Between a ceramic piezo stack and the screw that sets its height goes a small foot, which must pass on 270 N without bending the ceramic when the two faces are not quite parallel. Taking the flat top of the M4 screw as datum, the stack's 5 x 5 mm end lies 1.5 mm above it on the same axis and has to be centred and kept from turning while it is bonded; the foot stands in a round recess 6.7 mm across, whose floor is 0.1 mm below the datum, and the screw may later move 0.3 mm either way. From 0.4 mm above the datum the recess opens into a pocket 7 mm wide, which leaves room for the stack's corners; the pocket has 2.1 mm radii along the sides of its floor, and the recess is cut up through them at its full 6.7 mm. Yearly need: 1,600.

A flat foot would load one edge of the ceramic if the stack stood askew. This one has a crown of 40 mm radius on a 2.4 mm boss, which finds its own place on the screw. At 270 N the contact is about 0.8 mm across and peaks near 730 MPa, so the piece is of stainless 420, hardened to 52 HRC and ground on the crown.

A square nest, 5.1 mm wide and 0.6 mm deep, centres and clocks the stack. Its relieved corners break through the 6.4 mm round outside and leave four lips, so the stack's sharp corners touch nothing. The round outside clears the recess by 0.15 mm all round.

The nest is milled in the end of a bar, which is then turned and parted off. The rim's underside lies 0.7 mm above the crown, so it stays off the recess's floor when the screw is lowered by 0.3 mm.

The model, in build123d:

```python
"""Dome piece. Takes the stack's lower end. Its crown finds its own place on the adjusting screw, so that nothing bends the ceramic."""

from math import sqrt
from build123d import *

LEAD_IN = 0.3  # chamfer at the nest's mouth
STACK_W = 5
NEST_W, NEST_H, NEST_RELIEF_XY = STACK_W + 0.1, 0.6, 2.05  # the square recess that takes the stack's lower end
END_W = 6.4  # diameter of the round outside
DOME_H, DOME_RIM, DOME_BOSS_D, DOME_R = 1.5, 0.7, 2.4, 40
SLOT_W = 1.6


def nest_outline():
    """The recess for a stack's end, with its corners relieved."""
    with BuildSketch() as outline:
        Rectangle(NEST_W, NEST_W)
        with GridLocations(2 * NEST_RELIEF_XY, 2 * NEST_RELIEF_XY, 2, 2):
            Circle(SLOT_W / 2)
    return outline.sketch


def nest():
    """That recess with its lead-in; its mouth is at the origin, and it runs down."""
    with BuildPart() as recess:
        extrude(nest_outline(), -NEST_H)
        for depth in (0, LEAD_IN):
            with BuildSketch(Plane.XY.offset(-depth)):
                RectangleRounded(NEST_W + 2 * (LEAD_IN - depth), NEST_W + 2 * (LEAD_IN - depth), NEST_H - 0.1 - depth)
        loft()
    return recess.part


DOME_EDGE, DOME_TOP = DOME_R - sqrt(DOME_R**2 - (DOME_BOSS_D / 2) ** 2), DOME_H + NEST_H

with BuildPart() as dome:
    with BuildSketch(Plane.XZ):
        with BuildLine():
            Polyline((0, 0), (0, DOME_TOP), (END_W / 2, DOME_TOP), (END_W / 2, DOME_RIM), (DOME_BOSS_D / 2 + DOME_RIM, DOME_RIM), (DOME_BOSS_D / 2, DOME_EDGE))
            RadiusArc((DOME_BOSS_D / 2, DOME_EDGE), (0, 0), DOME_R)
        make_face()
    revolve(axis=Axis.Z)
    with Locations((0, 0, DOME_TOP)):
        add(nest(), mode=Mode.SUBTRACT)

result = dome.part
```
